- Hangs a force-sensing link from a ball carriage that runs along a rail.
- Datum: centre of the carriage's mounting face; x along the rail, z up.
- Carriage: above the face, 61.4 × 34 mm, four M4 threads on 26 × 26 mm.
- Rail: 15 mm wide, from z = 13 up. End-stop screw heads, 7 mm across, reach down to z = 8.3 and must pass.
- Link: 12 mm square, top at z = −1, held against a face at y = 17 by M4 screws at z = −5.5 and −21.
- Cover plate at y = 20 and sensor plate at y = −37: M3 screws at x = ±34, z = 13.
- An M4 cable clip at (−28, −20) and a 4 mm lead hole at (22, −32).
- Load: 90 N along y at z = −182, and 60 N down.
- Indoors; five a year.

This block ties a measuring link to a carriage, so both faces must be true and stiff. It is milled from aluminium 7075-T6.

A 10 mm floor bolts under the carriage. Two 6 mm end posts, 62 mm apart, stand round it and take the plates' M3 threads. An 18 mm notch from z = 6 lets rail and stop heads through, with 2.3 mm under the heads.

A tail, 13 × 6 mm, hangs from the floor and backs the link. The link's top rises into a 19 × 16 mm window, so its upper screw sits within the floor's thickness. The side load puts about 1,020 N on the lower screw. Where the tail runs into its 8 mm root radii this gives 1,020 × 9 / 110 = 83 MPa, against a yield near 500.

The model, in FreeCAD:

```python
"""Carriage block."""

import math
import FreeCAD as App
import Part
from FreeCAD import Vector

PITCH = {2: 0.4, 3: 0.5, 4: 0.7, 5: 0.8, 6: 1, 8: 1.25, 10: 1.5}
CLEAR = {2: 2.4, 3: 3.4, 4: 4.5, 5: 5.5, 6: 6.6, 8: 9, 10: 10.5, 12: 12.5}
TAP_DRILL = {2: 1.6, 3: 2.5, 4: 3.3, 5: 4.2, 6: 5, 8: 6.8, 10: 8.5}
POINT = 140  # drill point
CARRIAGE_HOLES = 26
BLOCK_L, BLOCK_Y, BLOCK_FLOOR, BLOCK_POSTS = 74, (-37, 23), 10, 21
BLOCK_ROOM, BLOCK_NOTCH, BLOCK_NOTCH_Z = 62, 18, 6
SIDE_SCREWS, SIDE_THREAD = (34, 13), 8
SIDE_T = 4
SIDE_STEP = 3
TAIL_W, TAIL_T, TAIL_END, TAIL_R = 13, 6, -27, 8
CELL_WINDOW, CELL_WINDOW_R = (19, 16), 3.3
CELL_SCREWS = (-5.5, -21, -65, -79)
CELL_FRONT, POST_FRONT = BLOCK_Y[1] - TAIL_T, BLOCK_Y[1] - SIDE_STEP
BLOCK_CLIP = (-28, -20)
BLOCK_LEAD = (22, -32, 4)


def tan(degrees):
    return math.tan(math.radians(degrees))


def corners(width, height):
    return [(a * width / 2, b * height / 2) for a, b in ((1, 1), (-1, 1), (-1, -1), (1, -1))]


def drill_depth(size, thread):
    """How deep the tap drill's full diameter goes under a blind thread."""
    return thread + 2 * PITCH[size]


def point_length(diameter):
    return diameter / 2 / tan(POINT / 2)


def drilled(diameter, depth, point, way):
    """The room of a blind hole, from the point along the given way."""
    room = Part.makeCylinder(diameter / 2, depth, point, way)
    tip = Part.makeCone(diameter / 2, 0, point_length(diameter), point + way * depth, way)
    return room.fuse(tip)


def tapped(size, thread, point, way):
    """The room of a blind metric thread, from the point along the given way."""
    room = Part.makeCylinder(size / 2, thread, point, way)
    return room.fuse(drilled(TAP_DRILL[size], drill_depth(size, thread), point, way)).removeSplitter()


def block_front():
    """The T that the carriage block shows from the side."""
    y = BLOCK_Y[0]
    x, w = BLOCK_L / 2, TAIL_W / 2
    r, bend = TAIL_R, TAIL_R * (1 - math.sqrt(0.5))
    right_top = Vector(w + r, y, -BLOCK_FLOOR)
    right_mid = Vector(w + bend, y, -BLOCK_FLOOR - bend)
    right_low = Vector(w, y, -BLOCK_FLOOR - r)
    left_top = Vector(-w - r, y, -BLOCK_FLOOR)
    left_mid = Vector(-w - bend, y, -BLOCK_FLOOR - bend)
    left_low = Vector(-w, y, -BLOCK_FLOOR - r)
    upper = Part.makePolygon([
        right_top,
        Vector(x, y, -BLOCK_FLOOR),
        Vector(x, y, BLOCK_POSTS),
        Vector(-x, y, BLOCK_POSTS),
        Vector(-x, y, -BLOCK_FLOOR),
        left_top,
    ])
    tail = Part.makePolygon([left_low, Vector(-w, y, TAIL_END), Vector(w, y, TAIL_END), right_low])
    left = Part.Arc(left_top, left_mid, left_low).toShape()
    right = Part.Arc(right_low, right_mid, right_top).toShape()
    return Part.Face(Part.Wire(upper.Edges + [left] + tail.Edges + [right]))


def cell_window():
    width, height = CELL_WINDOW
    window = Part.makeBox(width, height, BLOCK_FLOOR, Vector(-width / 2, CELL_FRONT - height, -BLOCK_FLOOR))
    return window.makeFillet(CELL_WINDOW_R, [e for e in window.Edges if e.BoundBox.ZLength > 1])


block = block_front().extrude(Vector(0, BLOCK_Y[1] - BLOCK_Y[0], 0))
block = block.cut(Part.makeBox(BLOCK_L, BLOCK_L, BLOCK_L,
                               Vector(-BLOCK_L / 2, CELL_FRONT - BLOCK_L, -BLOCK_FLOOR - BLOCK_L)))
block = block.cut(Part.makeBox(BLOCK_ROOM, 2 * BLOCK_L, BLOCK_POSTS, Vector(-BLOCK_ROOM / 2, -BLOCK_L, 0)))
block = block.cut(Part.makeBox(BLOCK_L, BLOCK_NOTCH, BLOCK_POSTS,
                               Vector(-BLOCK_L / 2, -BLOCK_NOTCH / 2, BLOCK_NOTCH_Z)))
block = block.cut(Part.makeBox(BLOCK_L, SIDE_T, BLOCK_POSTS, Vector(-BLOCK_L / 2, POST_FRONT, 0)))

block = block.cut(cell_window())
holes = [(x, y, CLEAR[4] / 2) for x, y in corners(CARRIAGE_HOLES, CARRIAGE_HOLES)]
holes.append((*BLOCK_CLIP, 2))  # M4
holes.append((*BLOCK_LEAD[:2], BLOCK_LEAD[2] / 2))
for x, y, radius in holes:
    block = block.cut(Part.makeCylinder(radius, BLOCK_FLOOR, Vector(x, y, -BLOCK_FLOOR)))

for z in CELL_SCREWS[:2]:
    block = block.cut(Part.makeCylinder(CLEAR[4] / 2, TAIL_T + 1, Vector(0, BLOCK_Y[1], z), Vector(0, -1, 0)))
for y, way in ((POST_FRONT, -1), (BLOCK_Y[0], 1)):
    for side in (1, -1):
        point = Vector(side * SIDE_SCREWS[0], y, SIDE_SCREWS[1])
        block = block.cut(tapped(3, SIDE_THREAD, point, Vector(0, way, 0)))

result = block.removeSplitter()
Part.show(result)
```
